This part carries a stepper motor's output bearing and bolts the motor to a machine. Distances run rearward from the mounting face.

- Machine: 85 h7 pilot, 4 mm high; four M10 screws on a 132 mm circle, on the diagonals, driven from behind with a straight key.
- Bearing 20 x 47 x 14, from 4 to 18 mm, held both ways. It carries 270 N radially.
- A retaining ring on the shaft, just ahead of the bearing, must pass through from the front; spread over the shaft, it is 25.2 mm across.
- Stator core, 111 mm square, meeting at 21 mm. It offers a 101.5 mm centring bore, free for 2.8 mm. The bearing's seat must be true within 0.025 mm to the diameter that centres there.
- Coil ends fill the ring from 63 to 96.4 mm diameter, from 15 mm on.
- Four M6 socket screws on a 110 mm circle, 15° off the diagonals, enter from the front on 1.6 mm washers. Heads stay below the face.

We build 10,000 a year.

The bell has to centre three things on one axis: machine, bearing and core. At 10,000 a year I die-cast it in A380 and cut only the faces, fits and holes.

The 101.48 mm spigot enters the core by 2 mm. The bearing seat is 47 H7, with a floor at 4 mm and a circlip groove at 18 mm, so the bearing is held both ways, but for the 0.1 mm that the clip has in its groove. The 25.5 mm shaft hole passes the retaining ring, spread to 25.2 mm.

Solid metal behind the pilot would cast badly, so twelve pockets leave 2 mm ribs and a 3.2 mm wall. Lobes without a screw are cored too.

The flange is 9.5 mm thick. Behind it, flutes of 10.5 mm radius clear the M10 heads and key. Counterbores 9 mm deep sink the M6 heads by 9 − 7.6 = 1.4 mm. They cut into the coil room's wall, which swells inward round them.

The part in FreeCAD (millimetres):

```python
"""Front bell."""

import FreeCAD as App
import Part
from FreeCAD import Vector
from math import cos, radians, sin, sqrt, tan

FRAME = 111
FLANGE_T, FLANGE_R = 9.5, 8
PILOT_D, PILOT_H = 85, 4  # frame 110 pilot, h7
MOUNT_PCD, MOUNT_D = 132, 11  # frame 110 hole circle
ACROSS_CHAMFERS, FLUTE_R, EDGE_R = 124, 10.5, 2
TIE_PCD, TIE_ANGLE, TIE_HOLE = 110, 30, 6.6
TIE_BORE_D, TIE_BORE_H = 13.5, 9
STOCK, DRAFT, CORE_DRAFT, CAST_R, LEAD_IN = 0.5, 1, 2, 0.6, 0.5
REGISTER_D, SPIGOT_D, SPIGOT_H, ROOM_D = 101.5, 101.48, 2, 98
BAY_X, BAY_W, BAY_H, BAY_R = 48, 13, 4.8, 2
FRONT_L = 21
POCKETS, POCKET_OD, POCKET_ID, POCKET_H, POCKET_R, RIB_T = 12, 78.5, 55.5, 9, 0.8, 2
RECESS_D, RECESS_AT = 47.5, 0.5
LIP_D, LIP_AT, SHAFT_HOLE = 27.5, -1, 25.5
FRONT_HUB_D, FRONT_WALL = 55.5, 3.2
FRONT_SHOULDER_D, LOBE_WALL, LOBE_ANGLES = 41, 2.4, (39, 64)
TIE_BOSS_D, TIE_BOSS_AT = TIE_BORE_D + 3.5, TIE_BORE_H + 2
FRONT_BEARING = (20, 47, 14, 28.6)  # 6204-2RS
FRONT_BEARING_AT = 4
CLIP_GROOVE_D = 49.5
CLIP_GROOVE_W = 1.85
CLIP_AT = FRONT_BEARING_AT + FRONT_BEARING[2]
FRONT_HUB_AT = CLIP_AT + 7  # leaves 5.15 behind the groove, where steel needs 3.8
POLES = 12
HALF_POLE = 180 / POLES
ORIGIN, AXIS_X, AXIS_Z = Vector(0, 0, 0), Vector(1, 0, 0), Vector(0, 0, 1)


def lean(depth, angle=CORE_DRAFT):
    """How far a drafted wall moves over its depth."""
    return depth * tan(radians(angle))


def polar(radius, angle):
    return Vector(radius * cos(radians(angle)), radius * sin(radians(angle)), 0)


MOUNT_HOLES = [polar(MOUNT_PCD / 2, 45 + 90 * k) for k in range(4)]
TIE_HOLES = [polar(TIE_PCD / 2, TIE_ANGLE + 90 * k) for k in range(4)]
POLE_ANGLES = [k * 360 / POLES for k in range(POLES)]


def half_section(*corners):
    """A face to revolve about Z, through corners (r, z) or (r, z, radius)."""
    points = [Vector(corner[0], 0, corner[1]) for corner in corners]
    count = len(points)
    bends = []
    for k, corner in enumerate(corners):
        point = points[k]
        if len(corner) == 2:
            bends.append((point, None, point))
            continue
        radius = corner[2]
        back = (points[k - 1] - point).normalize()
        ahead = (points[(k + 1) % count] - point).normalize()
        half = back.getAngle(ahead) / 2
        middle = point + (back + ahead).normalize() * (radius / sin(half) - radius)
        bends.append((point + back * (radius / tan(half)), middle, point + ahead * (radius / tan(half))))
    edges = []
    for k, (start, middle, end) in enumerate(bends):
        if middle is not None:
            edges.append(Part.Arc(start, middle, end).toShape())
        edges.append(Part.LineSegment(end, bends[(k + 1) % count][0]).toShape())
    return Part.Face(Part.Wire(edges))


def is_flute(side):
    """Sides are straight, (angle of the normal, distance), or flutes, (centre, radius)."""
    return isinstance(side[0], Vector)


def corner_centre(side, following, radius):
    """The centre of the rounding between two sides, which run counterclockwise."""
    line, other = (following, side) if is_flute(side) else (side, following)
    normal, along = polar(1, line[0]), polar(1, line[0] + 90)
    reach = line[1] - radius
    if is_flute(other):
        centre = other[0]
        half = sqrt((other[1] + radius) ** 2 - (reach - normal.dot(centre)) ** 2)
        travel = along.dot(centre) + (half if is_flute(side) else -half)
    else:
        other_normal = polar(1, other[0])
        travel = (other[1] - radius - reach * normal.dot(other_normal)) / along.dot(other_normal)
    return normal * reach + along * travel


def rounded_outline(sides, radius, inset, z):
    """A wire along the sides, with rounded corners, moved inward by inset."""
    def toward(side, centre):
        return (side[0] - centre).normalize() if is_flute(side) else polar(1, side[0])

    count = len(sides)
    centres = [corner_centre(sides[k - 1], sides[k], radius) for k in range(count)]
    rest = radius - inset
    edges = []
    for k, side in enumerate(sides):
        centre, next_centre = centres[k], centres[(k + 1) % count]
        before, after = toward(sides[k - 1], centre), toward(side, centre)
        start, end = centre + before * rest, centre + after * rest
        edges.append(Part.Arc(start, centre + (before + after).normalize() * rest, end).toShape())
        next_start = next_centre + toward(side, next_centre) * rest
        if is_flute(side):
            middle = side[0] + ((end + next_start) * 0.5 - side[0]).normalize() * (side[1] + inset)
            edges.append(Part.Arc(end, middle, next_start).toShape())
        else:
            edges.append(Part.LineSegment(end, next_start).toShape())
    wire = Part.Wire(edges)
    wire.translate(Vector(0, 0, z))
    return wire


def drafted(sides, radius, z, height, angle):
    """A solid that rises from its outline at z and narrows over its height."""
    return Part.makeLoft([
        rounded_outline(sides, radius, 0, z),
        rounded_outline(sides, radius, lean(height, angle), z + height),
    ], True, True)


def core_pins(places, diameter, mouth, tip):
    """Tapered pins of a die, from the height of their mouth to that of their tip."""
    depth = abs(tip - mouth)
    direction = Vector(0, 0, 1 if tip > mouth else -1)
    return [Part.makeCone(diameter / 2, diameter / 2 - lean(depth), depth, place + Vector(0, 0, mouth), direction)
            for place in places]


def body_outline():
    """The body's section: a chamfered square, fluted behind each mounting hole."""
    sides = []
    for k, place in enumerate(MOUNT_HOLES):
        chamfer = (45 + 90 * k, ACROSS_CHAMFERS / 2)
        sides += [(90 * k, FRAME / 2), chamfer, (place, FLUTE_R), chamfer]
    return sides


def wall_bays(mouth, floor, angles):
    """Bays that keep a bell's wall thin between the screws"""
    ends = []
    for z, inset in ((mouth, 0), (floor, lean(mouth - floor))):
        x, y = BAY_H - inset, BAY_W / 2 - inset
        ends.append(Part.makePolygon([
            Vector(BAY_X - x, -y, z), Vector(BAY_X + x, -y, z), Vector(BAY_X + x, y, z),
            Vector(BAY_X - x, y, z), Vector(BAY_X - x, -y, z),
        ]))
    bay = Part.makeLoft(ends, True, True)
    bay = bay.makeFillet(BAY_R, [edge for edge in bay.Edges if abs(edge.CenterOfMass.z - mouth) > 1])
    return [bay.rotated(ORIGIN, AXIS_Z, angle + HALF_POLE) for angle in angles]


def pilot_pockets(mouth):
    """The pockets between the pilot's ribs."""
    height = POCKET_H + STOCK
    inset = lean(height)
    base = Vector(0, 0, mouth)
    ring = Part.makeCone(POCKET_OD / 2, POCKET_OD / 2 - inset, height, base).cut(
        Part.makeCone(POCKET_ID / 2, POCKET_ID / 2 + inset, height, base))
    slope = tan(radians(180 / POCKETS))
    apex = Vector(RIB_T / 2 / slope, RIB_T / 2, mouth)
    sector = Part.Face(Part.makePolygon([apex, apex + polar(POCKET_OD, 0), apex + polar(POCKET_OD, 360 / POCKETS), apex]))
    pocket = ring.common(sector.extrude(Vector(inset / slope, inset, height))).Solids[0]
    pocket = pocket.makeFillet(POCKET_R, [edge for edge in pocket.Edges if edge.CenterOfMass.z > mouth + 1])
    return [pocket.rotated(ORIGIN, AXIS_Z, k * 360 / POCKETS) for k in range(POCKETS)]


def lobe_pockets(mouth):
    """The front bell's lobes without a screw are cored out along their flutes"""
    # Drawn upside down, then turned over about X
    sides = [
        (-LOBE_ANGLES[1] - 90, 0),
        (-90, FRAME / 2 - LOBE_WALL),
        (-45, ACROSS_CHAMFERS / 2 - LOBE_WALL),
        (MOUNT_HOLES[3], FLUTE_R + LOBE_WALL),
        (-LOBE_ANGLES[0] + 90, 0),
        (ORIGIN, PILOT_D / 2 + LOBE_WALL),
    ]
    pocket = drafted(sides, BAY_R, -mouth, mouth - FRONT_WALL, CORE_DRAFT)
    pocket = pocket.makeFillet(POCKET_R, [edge for edge in pocket.Edges if abs(edge.CenterOfMass.z + FRONT_WALL) < 0.01])
    pocket = pocket.rotated(ORIGIN, AXIS_X, 180)
    return [pocket.rotated(ORIGIN, AXIS_Z, 90 * k) for k in range(4)]


def front_bell_casting():
    """The front bell as it leaves the die, with stock on the faces that are turned."""
    nose, joint = -PILOT_H - STOCK, FRONT_L + STOCK
    tip, deck = joint + SPIGOT_H, POCKET_H - PILOT_H + FRONT_WALL
    pilot, spigot, seat = PILOT_D / 2 + STOCK, SPIGOT_D / 2 + STOCK, FRONT_BEARING[1] / 2 - STOCK / 2
    shoulder = FRONT_BEARING_AT + STOCK
    flange = drafted([(90 * k, FRAME / 2) for k in range(4)], FLANGE_R, -STOCK, FLANGE_T + STOCK, DRAFT)
    body = drafted(body_outline(), EDGE_R, -STOCK, joint + STOCK, DRAFT)
    bell = flange.fuse(body).removeSplitter()
    # Pilot and spigot
    bell = bell.fuse(half_section(
        (0, nose), (pilot, nose), (pilot + lean(PILOT_H), -STOCK), (0, -STOCK),
    ).revolve(ORIGIN, AXIS_Z, 360))
    bell = bell.fuse(half_section(
        (0, joint), (spigot + lean(SPIGOT_H), joint), (spigot, tip), (ROOM_D / 2 - 1, tip),
        (ROOM_D / 2 - 1, FRONT_HUB_AT), (0, FRONT_HUB_AT),
    ).revolve(ORIGIN, AXIS_Z, 360)).removeSplitter()
    # Recess, lip, bearing hub and the room for the coil ends
    bell = bell.cut(half_section(
        (0, nose), (RECESS_D / 2, nose), (RECESS_D / 2 - 0.5, RECESS_AT, 1.5),
        (LIP_D / 2 + 0.3, RECESS_AT, 0.8), (LIP_D / 2, LIP_AT),
        (SHAFT_HOLE / 2 - STOCK, LIP_AT), (SHAFT_HOLE / 2 - STOCK, -STOCK), (SHAFT_HOLE / 2 - STOCK / 2, FRONT_WALL),
        (FRONT_SHOULDER_D / 2 - STOCK, FRONT_WALL, CAST_R), (FRONT_SHOULDER_D / 2, shoulder),
        (seat - lean(FRONT_HUB_AT - shoulder), shoulder, CAST_R), (seat, FRONT_HUB_AT),
        (FRONT_HUB_D / 2, FRONT_HUB_AT, 0.8), (FRONT_HUB_D / 2 + lean(FRONT_HUB_AT - deck), deck, 1.5),
        (PILOT_D / 2 - 0.5, deck, 1.5), (PILOT_D / 2, FRONT_WALL, 1.5),
        (ROOM_D / 2 - lean(tip - FRONT_WALL), FRONT_WALL, 1.5), (ROOM_D / 2, tip),
        (ROOM_D / 2, FRONT_HUB_AT + 1), (0, FRONT_HUB_AT + 1),
    ).revolve(ORIGIN, AXIS_Z, 360))
    bell = bell.cut(wall_bays(tip, FRONT_WALL, [angle for angle in POLE_ANGLES if angle % 90 != TIE_ANGLE]))
    # The wall swells inward round the counterbores
    boss_h = TIE_BOSS_AT - FRONT_WALL + 1
    base = Vector(0, 0, FRONT_WALL - 1)
    register = Part.makeCone(REGISTER_D / 2, REGISTER_D / 2 - lean(boss_h), boss_h, base)
    bosses = [Part.makeCone(TIE_BOSS_D / 2, TIE_BOSS_D / 2 - lean(boss_h), boss_h, place + base).common(register)
              for place in TIE_HOLES]
    bell = bell.multiFuse(bosses).removeSplitter()
    bell = bell.cut(pilot_pockets(nose))
    # Cored leads for the drills
    bell = bell.cut(core_pins(MOUNT_HOLES, MOUNT_D - STOCK, FLANGE_T, -STOCK))
    bell = bell.cut(core_pins(TIE_HOLES, TIE_BORE_D - STOCK, -STOCK, TIE_BORE_H - STOCK))
    bell = bell.cut(core_pins(TIE_HOLES, TIE_HOLE - STOCK, joint, TIE_BORE_H + 1))
    return bell.cut(lobe_pockets(tip))


pilot, spigot, seat, tip = PILOT_D / 2, SPIGOT_D / 2, FRONT_BEARING[1] / 2, FRONT_L + SPIGOT_H
bell = front_bell_casting()
# Turned: pilot, mounting face, joint face, spigot
bell = bell.common(half_section(
    (0, -PILOT_H), (pilot - LEAD_IN, -PILOT_H), (pilot, LEAD_IN - PILOT_H), (pilot, 0), (FRAME, 0),
    (FRAME, FRONT_L), (spigot, FRONT_L), (spigot, tip - LEAD_IN), (spigot - LEAD_IN, tip),
    (ROOM_D / 2 - 1, tip), (ROOM_D / 2 - 1, FRONT_HUB_AT), (0, FRONT_HUB_AT),
).revolve(ORIGIN, AXIS_Z, 360))
# Bored: shaft hole, and the seat of bearing 6204, 47 H7, with its circlip groove
bell = bell.cut(half_section(
    (0, -PILOT_H), (SHAFT_HOLE / 2, -PILOT_H), (SHAFT_HOLE / 2, FRONT_BEARING_AT), (seat, FRONT_BEARING_AT),
    (seat, CLIP_AT), (CLIP_GROOVE_D / 2, CLIP_AT), (CLIP_GROOVE_D / 2, CLIP_AT + CLIP_GROOVE_W), (seat, CLIP_AT + CLIP_GROOVE_W),
    (seat, FRONT_HUB_AT - LEAD_IN), (seat + LEAD_IN, FRONT_HUB_AT), (0, FRONT_HUB_AT),
).revolve(ORIGIN, AXIS_Z, 360))
through, start = PILOT_H + FRONT_HUB_AT, Vector(0, 0, -PILOT_H)
bell = bell.cut([Part.makeCylinder(MOUNT_D / 2, through, place + start) for place in MOUNT_HOLES])
bell = bell.cut([Part.makeCylinder(TIE_HOLE / 2, through, place + start) for place in TIE_HOLES])
bell = bell.cut([Part.makeCylinder(TIE_BORE_D / 2, TIE_BORE_H, place) for place in TIE_HOLES])

result = bell.removeSplitter()
Part.show(result)
```
